- Frame of a hand-held air hammer, 3,000 a year. Heights run from the nose face, in mm.
- Chisel: shank 25 x 75, collar on the nose.
- Bushing 35.04 x 58, pressed in flush; a puller must reach behind it.
- Piston: head 33.95 x 55, stem 23.96 x 50. Strikes at 75, returns 114, may overrun 36.
- Cap: M56 x 4, stops at 47; its 60 bore covers an O-ring 54 x 4 at 79.5.
- Muffler: 60 bore lip, 5 high, at 151; exhaust room from 156 to 230.
- Handle: M68 x 2, 246 to 262; O-ring 60 x 2.5 at 273; 8 mm lock pin at 239.
- Valve ring: 40 bore, seats at 279, lifts 1. Up, it feeds the front chamber from below; down, the rear from above. Three 4 mm springs lift it.
- Valve plate: 40.1 bore, closes the end at 306.
- Oily air, 6.3 bar.
- No gun drill; bore grinding reaches six diameters.

The bore and the valve seat need hard, ground faces on a tough body, so I turn the cylinder from 16MnCr5 bar, case-hardened all over but for the M56 and M68 threads. These are painted against carburising: with a hard case their crests would be brittle right through and could crack under the blows, and a cap that lets go frees the chisel.

The 34 mm bore is relieved to 34.5 for its front 15 mm, leaving 202 mm, or 5.9 diameters, to grind. An 8.5 mm long stem bore seals the front chamber just before the blow.

Two channels bring air forward from the valve seat. Without a gun drill they are stepped, 7 then 6.5 mm, and end in a 3 mm ring groove that meters the air. They set the 64 mm outside: about 4 mm of wall remains, 2.75 at the muffler groove and 2 at the handle's O-ring.

Four 11 mm exhaust ports sit at 196, so the piston's rear edge opens them before impact. Flats round them give the vice a hold. Eight 6 mm holes feed the rear, with 15 mm of bore beyond them as an air cushion.

A 40 mm recess behind the bushing's ledge admits the puller.

The model, in FreeCAD:

```python
"""Cylinder."""

import FreeCAD as App
import Part
from FreeCAD import Vector
from math import radians, tan

DRILL_POINT = 118
CAP_RELIEF_W = 7
RELIEF_UNDER = 5.5
BORE = 34
SHANK_L = 75
STEM_BORE = 24
STEM_L = 50
STEM_ROOT_R = 2.5
OVERTRAVEL = 36  # from the point of impact to the floor of the bore; without a chisel the piston idles on air above that floor
FRONT_CUSHION, REAR_CUSHION = 32, 15  # air trapped beyond the ports at each end of the bore
CYLINDER_D, CYLINDER_L = 64, 306
NOSE_D, NOSE_L = 44, 47
CAP_THREAD_D, CAP_THREAD_L = 56, 20  # M56 x 4
CAP_LAND_D, CAP_LAND_TOP, BODY_Z = 59.8, 99, 107
CAP_RING_ID = 54
CAP_RING_Z = 79.5
CAP_GROOVE_W = 5.4
MUFFLER_Z, LIP_GROOVE_D, LIP_H = 151, 61, 5
EXHAUST_D, EXHAUST_Z, PORTS = 11, 196, 4
FLATS_AF, FLATS_L, FLATS_R = 50, 64, 2  # one round each port, for the vice and to save weight
HEAD_THREAD_D, HEAD_THREAD_Z, HEAD_THREAD_L = 68, 246, 16  # M68 x 2
HEAD_LAND_D = 63.8
HEAD_RING_ID = 60
HEAD_RING_Z = 273
HEAD_GROOVE_W = 3.4
SEAT_Z, SPIGOT_D = 279, 39.94
FEED_D, FEED_COUNT = 6, 8  # from the valve to the rear chamber
PORT_D, PORT_W = 47, 3  # ring groove that feeds the front chamber; its width meters the return air
RUNOUT_D, RUNOUT_L = 34.5, 15  # above the bore's floor, beyond the grinding wheel's reach
CHANNELS, CHANNEL_D, CHANNEL_R, CHANNEL_TURN = 2, 6.5, 24.5, 45  # from the valve to that groove, between the flats
CHANNEL_PILOT_D, CHANNEL_PILOT_L = 7, 82  # stepped for want of a gun drill
BUSHING_SEAT_D = 35
BUSHING_L = 58
LEDGE_D, LEDGE_L = 31, 3  # stops the bushing, and leaves 3 of its back face free for a puller
RECESS_D, RECESS_L = 40, 17  # behind it: room for the puller's claws, the shank's end and the air before the stem
LIFTERS = 3
LIFTER_POCKET_D, LIFTER_POCKET_L, LIFTER_TURN = 4.5, 12, 15  # between the channels
PLATE_CORNER_R = 0.8
HANDLE_Z = 230  # the mouth, on the cylinder
LOCK_HOLE_D = 9
LOCK_Z = 9
LOCK_END_R = 25.5
CYLINDER_LOCKS = 4
BORE_Z = SHANK_L + STEM_L - OVERTRAVEL
PORT_Z = BORE_Z + FRONT_CUSHION
FEED_Z = CYLINDER_L - REAR_CUSHION - FEED_D / 2
RECESS_Z = BUSHING_L + LEDGE_L
CAP_RELIEF = (CAP_THREAD_D - RELIEF_UNDER, NOSE_L + CAP_THREAD_L, CAP_RELIEF_W)  # the cylinder's grooves: root diameter, lower edge, width
CAP_GROOVE = (CAP_RING_ID, CAP_RING_Z - CAP_GROOVE_W / 2, CAP_GROOVE_W)
LIP_GROOVE = (LIP_GROOVE_D, MUFFLER_Z, LIP_H)
HEAD_GROOVE = (HEAD_RING_ID, HEAD_RING_Z - HEAD_GROOVE_W / 2, HEAD_GROOVE_W)
ROOT_CLEAR_D = STEM_BORE + 2 * STEM_ROOT_R


def turned(profile):
    """A body about Z through corners (diameter, z)."""
    points = [Vector(d / 2, 0, z) for d, z in profile]
    face = Part.Face(Part.makePolygon(points + points[:1]))
    return face.revolve(Vector(0, 0, 0), Vector(0, 0, 1), 360)


def drilled(d, depth, point=DRILL_POINT):
    """A blind hole up Z, with the drill's point."""
    return turned([(0, 0), (d, 0), (d, depth), (0, depth + d / 2 / tan(radians(point / 2)))])


def seat_drilled(d, depth):
    """A blind hole down from the valve's seat, on the channels' circle."""
    hole = drilled(d, depth).rotated(Vector(0, 0, 0), Vector(1, 0, 0), 180)
    return hole.translated(Vector(CHANNEL_R, 0, SEAT_Z))


def around(tool, count, turn=0):
    """Copies of a tool, evenly spaced about Z."""
    return [tool.rotated(Vector(0, 0, 0), Vector(0, 0, 1), turn + i * 360 / count) for i in range(count)]


def cylinder_nose():
    """The outside, from the nose to the body."""
    relief_d, relief_z, relief_w = CAP_RELIEF
    land_z = relief_z + relief_w
    return [(NOSE_D - 2, 0), (NOSE_D, 1), (NOSE_D, NOSE_L), (relief_d, NOSE_L), (CAP_THREAD_D, NOSE_L + 2), (CAP_THREAD_D, land_z),
            (CAP_LAND_D - 2, land_z), (CAP_LAND_D, land_z + 1), (CAP_LAND_D, CAP_LAND_TOP), (CYLINDER_D, BODY_Z)]


def cylinder_head():
    """The outside, from the body over the handle's thread to the spigot."""
    thread_end = HEAD_THREAD_Z + HEAD_THREAD_L
    return [(CYLINDER_D, HEAD_THREAD_Z - 5), (HEAD_THREAD_D, HEAD_THREAD_Z), (HEAD_THREAD_D, thread_end),
            (HEAD_LAND_D, thread_end + 2), (HEAD_LAND_D, SEAT_Z - 1), (HEAD_LAND_D - 2, SEAT_Z),
            (SPIGOT_D, SEAT_Z), (SPIGOT_D, CYLINDER_L - PLATE_CORNER_R), (SPIGOT_D - 2 * PLATE_CORNER_R, CYLINDER_L)]


def cylinder_bore():
    """The inside, from the nose: the bushing's seat and ledge, the recess, the stem's bore, the run-out, the piston's bore."""
    recess_end, root_z, runout_end = RECESS_Z + RECESS_L, BORE_Z - STEM_ROOT_R, BORE_Z + RUNOUT_L
    return [(BUSHING_SEAT_D + 2, 0), (BUSHING_SEAT_D, 1), (BUSHING_SEAT_D, BUSHING_L), (LEDGE_D, BUSHING_L), (LEDGE_D, RECESS_Z),
            (RECESS_D, RECESS_Z), (RECESS_D, recess_end), (STEM_BORE, recess_end), (STEM_BORE, root_z),
            (ROOT_CLEAR_D, root_z), (ROOT_CLEAR_D, BORE_Z), (RUNOUT_D, BORE_Z), (RUNOUT_D, runout_end), (BORE, runout_end), (BORE, CYLINDER_L)]


def make_tube(d, bore, length):
    return Part.makeCylinder(d / 2, length).cut(Part.makeCylinder(bore / 2, length))


cylinder = turned(cylinder_nose() + cylinder_head() + cylinder_bore()[::-1])
for d, z, w in (CAP_RELIEF, CAP_GROOVE, LIP_GROOVE, HEAD_GROOVE):
    cylinder = cylinder.cut(make_tube(HEAD_THREAD_D, d, w).translated(Vector(0, 0, z)))

# Front port and its channels, exhaust ports, feed holes
cylinder = cylinder.cut(Part.makeCylinder(PORT_D / 2, PORT_W, Vector(0, 0, PORT_Z)))
for d, depth in ((CHANNEL_PILOT_D, CHANNEL_PILOT_L), (CHANNEL_D, SEAT_Z - PORT_Z)):
    cylinder = cylinder.cut(around(seat_drilled(d, depth), CHANNELS, CHANNEL_TURN))
for d, z, count in ((EXHAUST_D, EXHAUST_Z, PORTS), (FEED_D, FEED_Z, FEED_COUNT)):
    hole = Part.makeCylinder(d / 2, CYLINDER_D, Vector(0, 0, z), Vector(1, 0, 0))
    cylinder = cylinder.cut(around(hole, count))

# Pockets of the valve springs
cylinder = cylinder.cut(around(seat_drilled(LIFTER_POCKET_D, LIFTER_POCKET_L), LIFTERS, LIFTER_TURN))

# Flats, and holes for the lock pin
flat = Part.makeBox(20, CYLINDER_D, FLATS_L, Vector(FLATS_AF / 2, -CYLINDER_D / 2, EXHAUST_Z - FLATS_L / 2))
flat = flat.makeFillet(FLATS_R, [e for e in flat.Edges if abs(e.tangentAt(e.FirstParameter).y) > 0.99])
cylinder = cylinder.cut(around(flat, PORTS))
lock_hole = (
    drilled(LOCK_HOLE_D, HEAD_THREAD_D / 2 - LOCK_END_R)
    .rotated(Vector(0, 0, 0), Vector(0, 1, 0), -90)
    .translated(Vector(HEAD_THREAD_D / 2, 0, HANDLE_Z + LOCK_Z))
)
cylinder = cylinder.cut(around(lock_hole, CYLINDER_LOCKS))

result = cylinder.removeSplitter()
Part.show(result)
```
